- Carries a safety switch strip, 19 mm high and 3 mm thick, round the foot of one end of a mobile robot. It is rigid; the strip does the sensing.
- Positions are (along, across) from the robot's centre, heights from the floor.
- It hangs under a floor plate, 52 mm up, on four M6 threads at (680, ±190) and (720, ±190).
- The body above ends 804 mm along and 400 mm across, with corners cut by 90 mm. The strip must not stand outside it at the front and sides, and by at most 10 mm at the cut corners.
- A laser scanner at the corner (755, 355) looks out from 87 mm up, and must see over it.
- A belly plate ends 658 mm along, within 160 mm of the centre line.
- Load: a push of 300 N on the rim from outside.
- Indoor floors, scraped at times. 300 a year.

The strip needs an unbroken upright wall that follows the body's outline and stays low. I fold it up from a flat base: 2 mm HC340LA sheet, laser-cut, bent and welded at the corners, with seven straight rim faces.

The base lies against the floor plate from below. The rim rises from 50 to 74 mm, and stays 13 mm under the scanner's view. The fold has an outside radius of 4 mm, so the flat wall is 20 mm high, and the 19 mm strip sits on it from 54 to 73 mm. A rim up to 70 mm would leave only 16 mm of flat wall, 3 mm too little. Only the rearmost face, at the corner without a scanner, climbs to 88 mm.

The rim's front is 800 mm out and its sides 393. With the strip that makes 803 and 396, just inside the body. Only at the cut corners does it stand out, by up to 8 mm.

Bending leaves the rim's six corners open by 2 to 3 mm, and each face would stand on its fold alone. The shortest would be only 18 mm wide between its gaps: 300 N at its top, 20 mm above the fold, would give 6000 / (18 × 2² / 6) = 500 MPa, and HC340LA may yield at 340 MPa. So all six corners are welded from the fold to the top, and dressed flush for the strip. The short face then spans 20 mm between its neighbours, which take the push along their length: 300 × 20 / 4 = 1500 N mm on its height of 20 mm gives 1500 / (20 × 2² / 6) = 113 MPa. In the middle of a long face the push spreads over about 40 mm of the fold: 6000 / (40 × 2² / 6) = 225 MPa. DC01 may yield at 140 MPa and would bend there; HC340LA bears at least 340 MPa. Only the rim's two free ends, 72 mm inside the sides, stay weak: there the push spreads to one side only, which doubles the stress to 450 MPa and can bend them.

A central push on the rim runs along the flat base into four screws, 75 N each. Their holes are 7.5 mm, to take up errors of the folded rim. The back edge stays at least 3 mm clear of the belly plate.

The part in CadQuery (millimetres):

```python
"""Bumper tray."""

import math
import cadquery as cq

SEAM = 0.5
SKIRT_LOW = 52
BUMPER_T = 2
BUMPER_TOP = 74  # leaves 20 mm of flat wall above the fold, for the 19 mm strip
GUSSET_TOP = 88
BUMPER_RIM = [(661, -321), (683, -393), (724, -393), (800, -309), (800, 309), (724, 393), (704, 393), (642, 321)]
BUMPER_SCREWS = [(x, y) for x in (680, 720) for y in (-190, 190)]
BELLY_X = (332, 658)
END_FLOOR_Y = 266
WIDE = {4: 5.5, 5: 6.6, 6: 7.5}  # holes that take up the stray of welded and bent pieces

low = SKIRT_LOW - BUMPER_T
bend = 2 * BUMPER_T  # outside radius of the folds
back = [cq.Vector(BUMPER_RIM[-1][0], END_FLOOR_Y), cq.Vector(BELLY_X[1] + 4, END_FLOOR_Y - 20)]
rim = [cq.Vector(*p) for p in BUMPER_RIM]
ways = [(b - a).normalized() for a, b in zip(rim, rim[1:])]
inward = [cq.Vector(-w.y, w.x) for w in ways]


def inset(d):
    """The rim moved inward, with mitred corners and square ends."""
    return [p + (u + v) * (d / (1 + u.dot(v))) for p, u, v in zip(rim, inward[:1] + inward, inward + inward[-1:])]


def meet(p, u, q, v):
    """Where the line from p along u crosses the line from q along v."""
    return p + u * ((q - p).cross(v).z / u.cross(v).z)


inner = inset(BUMPER_T)
fold = inset(bend)

# floor, up to the folds
start = meet(fold[0], ways[0], back[-1], rim[0] - back[-1])
end = meet(fold[-1], ways[-1], back[0], rim[-1] - back[0])
tray = (
    cq.Workplane("XY", origin=(0, 0, low))
    .polyline([start, *fold[1:-1], end, *back])
    .close()
    .extrude(BUMPER_T)
)

# the corners are welded from the fold up and dressed flush, which closes the wall
wall = (
    cq.Workplane("XY", origin=(0, 0, low + bend))
    .polyline([*rim, *reversed(inner)])
    .close()
    .extrude(BUMPER_TOP - low - bend)
)
tray = tray.union(wall)

# folds between the floor and the wall, open at the corners
c = math.sqrt(0.5)
for a, b, way, side in zip(fold, fold[1:], ways, inward):
    strip = (
        cq.Workplane(cq.Plane(origin=(a.x, a.y, low), xDir=side, normal=way))
        .moveTo(0, 0)
        .threePointArc((-bend * c, bend * (1 - c)), (-bend, bend))
        .lineTo(-BUMPER_T, bend)
        .threePointArc((-BUMPER_T * c, bend - BUMPER_T * c), (0, BUMPER_T))
        .close()
        .extrude((b - a).Length)
    )
    tray = tray.union(strip)

# gusset on top of the first wall, set back to a seam at its low end
length = (rim[1] - rim[0]).Length
run = (inner[1] - rim[0]).dot(ways[0]) - SEAM / 2
gusset = (
    cq.Workplane(cq.Plane(origin=rim[0], xDir=ways[0], normal=inward[0] * -1))
    .polyline([
        (0, BUMPER_TOP),
        (run, BUMPER_TOP),
        (run, GUSSET_TOP + (BUMPER_TOP - GUSSET_TOP) * run / length),
        (0, GUSSET_TOP),
    ])
    .close()
    .extrude(-BUMPER_T)
)
tray = tray.union(gusset)

screws = (
    cq.Workplane("XY", origin=(0, 0, SKIRT_LOW))
    .pushPoints(BUMPER_SCREWS)
    .circle(WIDE[6] / 2)
    .extrude(-BUMPER_T)
)

result = tray.cut(screws)
```
